- One of four parallel members that form the bed of a mobile machining bench. It stands back to back with a partner; their common plane is the datum across, and the left end the datum along.
- Supports below and seats above are 126 mm apart, and all four members must match.
- All M10 bolts, above and below, and the small clamp's M8 bolt lie 22 mm outside the common plane.
- Below: supports at 15/65 and 1,205/1,255 mm; a ram's plate at 1,090/1,140.
- Above: tower plates at 15/65 and 345/395; jack bearers at 143 and 267; an overhang at 1,090/1,140 and 1,255; a small M8 clamp at 830.
- On the outer side: a stop button's box at 510 mm, midway up, two M4 screws 68 mm apart in height.
- Load: 0.8 kN, spread between the supports.
- One needed a year.

A member that is bolted from above and below, and stands flat against a partner, suits a channel with its flanges outward: every nut can be reached from the open side. I saw 1,270 mm from 127 mm steel channel, 38 mm wide with a 5 mm wall.

Rolled flanges aren't flat enough for machine seats. Milling 0.5 mm off each gives 126 mm and leaves 4.5 mm of flange.

With 1.93 million mm⁴, 0.8 kN over 1,190 mm bends it by about 0.04 mm. Stiffness sets the section; the stress is only about 4 MPa.

Screws into the supports and the ram's plate have their heads inside the channel. The top flange therefore has an 11 mm hole above each of them for the key, and where something is bolted on top, the same hole serves it. The stop box's M4 threads go straight into the wall. The piece is painted after drilling, with the milled seats and the M4 threads masked.

The model, in CadQuery:

```python
"""Rear outer channel.

The origin is the middle of its back, 635 mm from the left end; x runs to the right, y outward, z up.
The X constants count from the middle of the left support, 40 mm from the left end;
only JACK_FEET_X counts from JACK_X.
"""

import cadquery as cq

CLEAR = {4: 4.5, 5: 5.5, 6: 6.6, 8: 9, 10: 11, 12: 13.5}
SPAN = 1190  # between the middles of the two supports
CHANNEL_STOCK, CHANNEL_W, CHANNEL_WALL, BED_LEN, WEB_Y = 127, 38, 5, 1270, 103
SKIM = 0.5  # milled off each flange, so that all four channels have flat seats of one height
CHANNEL_H, CHANNEL_FLANGE = CHANNEL_STOCK - 2 * SKIM, CHANNEL_WALL - SKIM
OUTER_Y = WEB_Y + 22
BOLT_ROWS = 50
SMALL_CLAMPS = ((680, -1), (725, -1), (790, 1))  # x, side of the bed
LIFT_X = 330
JACK_X = 145
JACK_FEET_X = (-42, 82)
RAM_X = 1075
STOP_BOX_XS = (1150, 470)
STOP_BOX_SCREWS = 68
STOP_BOX_TAP = 4


def rows(x):
    return (x - BOLT_ROWS / 2, x + BOLT_ROWS / 2)


BEARER_XS = [JACK_X + x for x in JACK_FEET_X]

both = [*rows(0), *rows(SPAN), *rows(RAM_X)]
high = [*rows(LIFT_X), *BEARER_XS]
small = [x for x, side in SMALL_CLAMPS if side == 1]

# Top of the channel, above the middle of the left support
top = cq.Workplane("XY", origin=(-SPAN / 2, OUTER_Y - WEB_Y, CHANNEL_H / 2))
back = cq.Workplane("XZ", origin=(STOP_BOX_XS[1] - SPAN / 2, 0, 0))

channel = (
    cq.Workplane("XY")
    .box(BED_LEN, CHANNEL_W, CHANNEL_H, centered=(True, False, True))
    .cut(
        cq.Workplane("XY", origin=(0, CHANNEL_WALL, 0))
        .box(BED_LEN, CHANNEL_W - CHANNEL_WALL, CHANNEL_H - 2 * CHANNEL_FLANGE, centered=(True, False, True))
    )
)

result = (
    channel
    # Holes through both flanges
    .copyWorkplane(top)
    .pushPoints([(x, 0) for x in both])
    .circle(CLEAR[10] / 2)
    .cutBlind(-CHANNEL_H)
    # Holes in the top flange only
    .copyWorkplane(top)
    .pushPoints([(x, 0) for x in high])
    .circle(CLEAR[10] / 2)
    .cutBlind(-CHANNEL_FLANGE)
    .copyWorkplane(top)
    .pushPoints([(x, 0) for x in small])
    .circle(CLEAR[8] / 2)
    .cutBlind(-CHANNEL_FLANGE)
    # Stop box taps in the web
    .copyWorkplane(back)
    .pushPoints([(0, -STOP_BOX_SCREWS / 2), (0, STOP_BOX_SCREWS / 2)])
    .circle(STOP_BOX_TAP / 2)
    .cutBlind(-CHANNEL_WALL)
)
```
